This ring sits between an air cylinder's cover and its piston. It holds the seal that traps air for braking, and leads that air to a valve in the cover.

Datum: the cover's inner face, 64 mm across.
- Into the cover: a 38 mm H7 seat, 9 mm deep at least. A 7 mm air passage opens in the face, centred 23.4 mm from the axis, at no fixed angle to your part.
- Toward the piston: a 54 mm bumper lands 7 mm from the datum. The tube's bore is 63 mm.
- Through the middle: a 24 mm steel ring, entering at 3 m/s.
- The seal: soft enough to fold, 33.3 mm across, 5 mm long, heel bore 24.6 mm. It must float 1 mm along the axis and be backed on the cover side.

Trapped air peaks at 3.3 MPa. On reversal, 1.0 MPa from the cover side pushes the part outward with about 680 N. The air may be damp. Quantity: 1,200 a year.

Damp air and a thin retaining lip point to stainless steel. 303 turns well, and the spigot, bore and seal groove come from one chucking, so they run true.

The spigot is 38.08 mm for a press fit in the 38 mm seat. It holds the part against the supply air without screws, and at 7 mm long it suits the shallowest seat.

The seal's groove is 34 mm across and 6 mm wide, which gives the 1 mm of float. A 30 mm mouth lets the seal be folded in and leaves a 1.5 mm lip to keep it there. Behind it, a land of 25 mm bore, only 1 mm long, backs the heel and clears the moving ring by 0.5 mm a side. Beyond the land the bore flares to 27 mm.

Six 4 mm holes, 75 mm² together, take the trapped air through. They end in an open step 2.5 mm deep all round the back, so the passage is fed whatever the angle.

The model, in CadQuery:

```python
"""Cushion spacer. z runs from the face on which the bumper lands into the cover."""

import cadquery as cq

SPACER_PRESS = 0.08
LEAD = 0.5
SPACER_SEAT_D = 38
SPACER_D, SPACER_L, SPACER_SPIGOT_L = 62.6, 7, 7
SPACER_BORE, SPACER_LAND_L, SPACER_EXIT_D = 25, 1, 27  # a short, close land backs the cushion seal
GALLERY_D, GALLERY_L = 41, 2.5  # a ring of air behind the spacer, which so needs no clocking
SPACER_HOLES, SPACER_HOLE_D, SPACER_HOLE_R = 6, 4, 27.5
CUSHION_GROOVE_D, CUSHION_GROOVE_W, CUSHION_GROOVE_Z = 34, 6, 1.5
SPACER_MOUTH_D = 30  # the cushion seal is folded in through it


def half_section(*corners):
    """The sketch of a body of revolution about z, from its corners as (diameter, z)."""
    return cq.Workplane("XZ").polyline([(d / 2, z) for d, z in corners]).close()


spigot, end = SPACER_SEAT_D + SPACER_PRESS, SPACER_L + SPACER_SPIGOT_L
spacer = half_section(
    (SPACER_MOUTH_D, 0), (SPACER_D, 0), (SPACER_D, SPACER_L - GALLERY_L), (GALLERY_D, SPACER_L - GALLERY_L),
    (GALLERY_D, SPACER_L), (spigot, SPACER_L), (spigot, end - LEAD), (spigot - 2 * LEAD, end), (SPACER_EXIT_D, end),
    (SPACER_BORE, CUSHION_GROOVE_Z + CUSHION_GROOVE_W + SPACER_LAND_L),
    (SPACER_BORE, CUSHION_GROOVE_Z), (SPACER_MOUTH_D, CUSHION_GROOVE_Z),
).revolve(360, (0, 0, 0), (0, 1, 0))
spacer = spacer.faces("<Z").edges().chamfer(LEAD)

groove = (
    cq.Workplane("XY", origin=(0, 0, CUSHION_GROOVE_Z))
    .circle(CUSHION_GROOVE_D / 2)
    .extrude(CUSHION_GROOVE_W)
)
holes = (
    cq.Workplane("XY")
    .polarArray(SPACER_HOLE_R, 0, 360, SPACER_HOLES)
    .circle(SPACER_HOLE_D / 2)
    .extrude(SPACER_L)
)

result = spacer.cut(groove).cut(holes)
```
